A toy dinosaur's lower jaw, 100,000 a year, snaps by hand on two split polycarbonate posts, 4.7 to 4.9 mm thick, that are free from 16.7 to 23 mm either side of the mid-plane, and must keep the rockers behind it from sliding off. It rests by its own weight on a finger of the left rocker, 14.7 to 16.7 mm out, which lifts it to bite and whose face, with the jaw level, starts 10 mm ahead of and 2.3 mm below the post axis and rises rearward at 30°; at 16° open it must instead land on two shelves of the body, which reach 13.8 mm out and, seen from the opened jaw, lie 2.4 mm below the axis and 2.9 to 11.5 mm ahead of it. The body between is 23 mm wide, the head's rim stands about 4 mm above the axis along the snout, and a child may press the chin with 5 N.

The jaw must flex at the snaps and be stiff at the chin. I mould it in ABS as a shallow bowl, 34 mm from posts to chin, open at the rear for the body. Its walls are about 1 mm thick at the chin and about 2.7 mm beside the posts.

Each cheek ends in an eye, 8.6 mm across, with a 5.2 mm bore. Its mouth is 4.3 mm wide, so the split post must yield as it enters. The eyes start 16.9 mm from the mid-plane, 0.2 mm outside the rockers, and hold them on. Two slides in the mould form them.

A rib lines each cheek from 12.3 mm outward, clear of the body. Its underside is flat at the front, then rises at 30° for 2.3 mm, where the left one lies on the rocker's finger, and then at 59°. Its front foot lands on the shelf, so at full opening a push on the chin bypasses the rocker; before that, the finger takes it. With 5 N at 34 mm and the foot at about 11 mm, the two feet carry 5 × 34 / 11 = 15 N. On the finger, whose slanted face bears about 8.7 mm from the axis, the left rib alone carries 5 × 34 / 8.7 = 20 N.

The rib's sharp corner is the weak point, and the push has to be tested, both at full opening and with the jaw on the finger.

The part in FreeCAD (millimetres):

```python
"""Jaw."""

import FreeCAD as App
import Part
from FreeCAD import Vector
from math import atan2, cos, degrees, radians, sin, sqrt, tan

VIA = "via"
LEFT, RIGHT = 1, -1


def polar(start, length, angle):
    return start[0] + length * cos(radians(angle)), start[1] + length * sin(radians(angle))


def bearing(start, end):
    return degrees(atan2(end[1] - start[1], end[0] - start[0]))


DRAFT, LEAST_DRAFT = 1.0, 0.7
PLAY = 0.2  # moulded pivots and end float
BARB = 0.3
POST_D = 5
ROCKER_EYE_FACE = 16.7
JAW_HALF, JAW_INNER, JAW_WALL = 19.6, ROCKER_EYE_FACE + PLAY, 1.2
JAW_PLAN = [(-31.3, 15.4, 4), (-14, JAW_HALF, 20), (8, JAW_HALF)]
JAW_CHIN, JAW_DEPTH, JAW_FLOOR_END = -34, 6.8, -11.7
JAW_TOP = [(-38, 0), (-14.2, 0), (-13.4, -1.6, 1), (-11.6, -1.6, 1), (-5.6, 7.2, 1), (2.4, 8, 2)]
JAW_HEEL = [(2.6, -2.5), (0.5, -5.2, VIA), (-3, -JAW_DEPTH)]
JAW_BOSS_D, JAW_BOSS_FACE, JAW_GAP_ANGLE = 8.6, 21, 30
JAW_GAP = POST_D - 0.1 - 2 * BARB
JAW_WALL_RIB = (-15, 1, 1.6)  # inside each side wall: place, thickness, depth
JAW_LAND = (-10.2, -2.4)  # a rib lines each cheek's ramp; ahead of this corner its foot lands on the body's shelf, behind it the left one lies on the rocker's finger
JAW_RIB_END, JAW_RIB_INNER = -4.2, 12.3
JAW_RIB = [(JAW_FLOOR_END, JAW_LAND[1]), JAW_LAND, polar(JAW_LAND, 2.3, JAW_GAP_ANGLE), (JAW_RIB_END, 5.4)]  # its underside


def neighbours(points):
    """Each point of a closed list, with the ones before and after it."""
    return zip([points[-1], *points], points, [*points[1:], points[0]])


def rounded(before, corner, after):
    """The arc points that round a corner between two lines."""
    point, radius = Vector(corner[0], corner[1], 0), corner[2]
    back = (Vector(before[0], before[1], 0) - point).normalize()
    ahead = (Vector(after[0], after[1], 0) - point).normalize()
    half = back.getAngle(ahead) / 2
    start = point + back * (radius / tan(half))
    middle = point + (back + ahead).normalize() * (radius / sin(half) - radius)
    end = point + ahead * (radius / tan(half))
    return [(start.x, start.y), (middle.x, middle.y, VIA), (end.x, end.y)]


def outline(points):
    """A closed wire from a list of corners and arc points."""
    path = []
    for a, b, c in neighbours(points):
        path += rounded(a, b, c) if len(b) == 3 and b[2] != VIA else [b]
    edges = []
    for a, b, c in neighbours(path):
        if c[-1] == VIA:
            continue
        start, middle, end = (Vector(p[0], p[1], 0) for p in (a, b, c))
        curve = Part.Arc(start, middle, end) if b[-1] == VIA else Part.LineSegment(middle, end)
        edges.append(curve.toShape())
    return Part.Wire(edges)


def slab(points, z0, z1):
    """An outline drawn from z0 to z1."""
    return Part.Face(outline(points).translated(Vector(0, 0, z0))).extrude(Vector(0, 0, z1 - z0))


def oblong(at, length, width):
    """The corners of a rectangle about a point."""
    return [(at[0] + i * length / 2, at[1] + j * width / 2) for i, j in ((-1, -1), (1, -1), (1, 1), (-1, 1))]


def block(at, length, width, z0, z1, taper):
    """A rectangle drawn from z0 to z1; it narrows on the way by the taper."""
    inset = (z1 - z0) * tan(radians(taper))
    base = outline(oblong(at, length, width)).translated(Vector(0, 0, z0))
    top = outline(oblong(at, length - 2 * inset, width - 2 * inset)).translated(Vector(0, 0, z1))
    return Part.makeLoft([base, top], True, True)


def strip(start, end, width):
    """The corners of a bar between two points."""
    across = bearing(start, end) + 90
    return [polar(start, -width / 2, across), polar(end, -width / 2, across), polar(end, width / 2, across), polar(start, width / 2, across)]


def across(points, y0, y1):
    """An outline of the side view (x, z), drawn across the body from y0 to y1."""
    return slab(points, -y1, -y0).rotated(Vector(0, 0, 0), Vector(1, 0, 0), 90)


def both_sides(half, front):
    """A whole plan from its right half, closed by an arc at the front and a line at the rear."""
    other = [(p[0], -p[1], *p[2:]) for p in half]
    return [*other, *half[::-1], (front, 0, VIA)]


def chin_corner(corner, after, front):
    """The arc points that round a corner between the chin's arc and the side."""
    point, radius = Vector(corner[0], corner[1], 0), corner[2]
    along = (Vector(after[0], after[1], 0) - point).normalize()
    inward = Vector(along.y, -along.x, 0)
    rise = corner[0] - front
    chin_radius = (corner[1] ** 2 + rise ** 2) / (2 * rise)
    chin_centre = Vector(front + chin_radius, 0, 0)
    offset = point + inward * radius - chin_centre
    run = offset.dot(along)
    reach = -run - sqrt(run ** 2 - offset.dot(offset) + (chin_radius - radius) ** 2)
    centre = chin_centre + offset + along * reach
    start = chin_centre + (centre - chin_centre) * (chin_radius / (chin_radius - radius))
    middle = centre + (point - centre).normalize() * radius
    end = point + along * reach
    return [(start.x, start.y), (middle.x, middle.y, VIA), (end.x, end.y)]


def jaw_body(wall=0):
    """The jaw's bowl, widest at the height of its posts; with a wall, the room inside it."""
    def plan(z, inset, chin):
        side = JAW_HALF - JAW_INNER - JAW_WALL if wall else 0
        front = JAW_CHIN + inset + chin + wall
        corner = (JAW_PLAN[0][0] + inset + chin + wall, JAW_PLAN[0][1] - inset - wall, JAW_PLAN[0][2] - wall)
        rear = [(p[0], p[1] - inset - wall - side, *p[2:]) for p in JAW_PLAN[1:]]
        half = [*chin_corner(corner, rear[0], front), *rear]
        return outline(both_sides(half, front)).translated(Vector(0, 0, z))

    slope = tan(radians(DRAFT))
    if wall:
        return Part.makeLoft([plan(wall - JAW_DEPTH, (JAW_DEPTH - wall) * slope, 1.2), plan(10, -10 * slope, -2.5)], True, True)
    body = Part.makeLoft([plan(-JAW_DEPTH, 2 * JAW_DEPTH * slope, 1.6), plan(0, 0, 0), plan(10, 10 * slope, 1)], True, True)
    return body.makeFillet(1.2, [e for e in body.Edges if abs(e.CenterOfMass.z + JAW_DEPTH) < 0.001 and e.CenterOfMass.x < 0])


def jaw_gap():
    return strip((0, 0), polar((0, 0), JAW_BOSS_D, JAW_GAP_ANGLE), JAW_GAP)


def jaw_throat():
    """The opening behind the floor; it rises to the undersides of the ribs."""
    rear = block((JAW_RIB_END + 9, 0), 20, 2 * JAW_INNER + 0.4, -9, 0, DRAFT)
    front = block(((JAW_FLOOR_END + JAW_RIB_END) / 2, 0), JAW_RIB_END - JAW_FLOOR_END + 0.2, 2 * JAW_INNER + 0.8, -9, 8, LEAST_DRAFT)
    return rear.fuse(front.common(across([(JAW_FLOOR_END - 1, -9), (JAW_FLOOR_END - 1, JAW_LAND[1]), *JAW_RIB[1:], (JAW_RIB_END, -9)], -30, 30)))


profile = across([*JAW_TOP, *JAW_HEEL, (-4, -9), (JAW_TOP[0][0], -9)], -30, 30)
ramp = across([*JAW_RIB, (JAW_RIB_END, 9), (JAW_FLOOR_END + 0.2, 9)], -30, 30).common(profile)
x, thickness, depth = JAW_WALL_RIB

boss = Part.makeCylinder(JAW_BOSS_D / 2, 2 * JAW_BOSS_FACE, Vector(0, -JAW_BOSS_FACE, 0), Vector(0, 1, 0))
boss = boss.makeChamfer(0.4, [e for e in boss.Edges if isinstance(e.Curve, Part.Circle)])

jaw = jaw_body().common(profile)
jaw = jaw.fuse(boss).removeSplitter()
jaw = jaw.cut(jaw_body(JAW_WALL))
jaw = jaw.cut(jaw_throat())
for side in (LEFT, RIGHT):
    rib = block((0, side * (JAW_RIB_INNER + JAW_INNER + 1) / 2), 30, JAW_INNER + 1 - JAW_RIB_INNER, JAW_LAND[1] - 0.1, 9, DRAFT)
    jaw = jaw.fuse(rib.common(ramp))
    jaw = jaw.fuse(block((x, side * JAW_INNER), thickness, 2 * depth, JAW_WALL / 2 - JAW_DEPTH, -1, DRAFT))
jaw = jaw.removeSplitter()
jaw = jaw.cut(Part.makeCylinder((POST_D + PLAY) / 2, 60, Vector(0, -30, 0), Vector(0, 1, 0)))
jaw = jaw.cut(across(jaw_gap(), -30, 30))

result = jaw.removeSplitter()
Part.show(result)
```
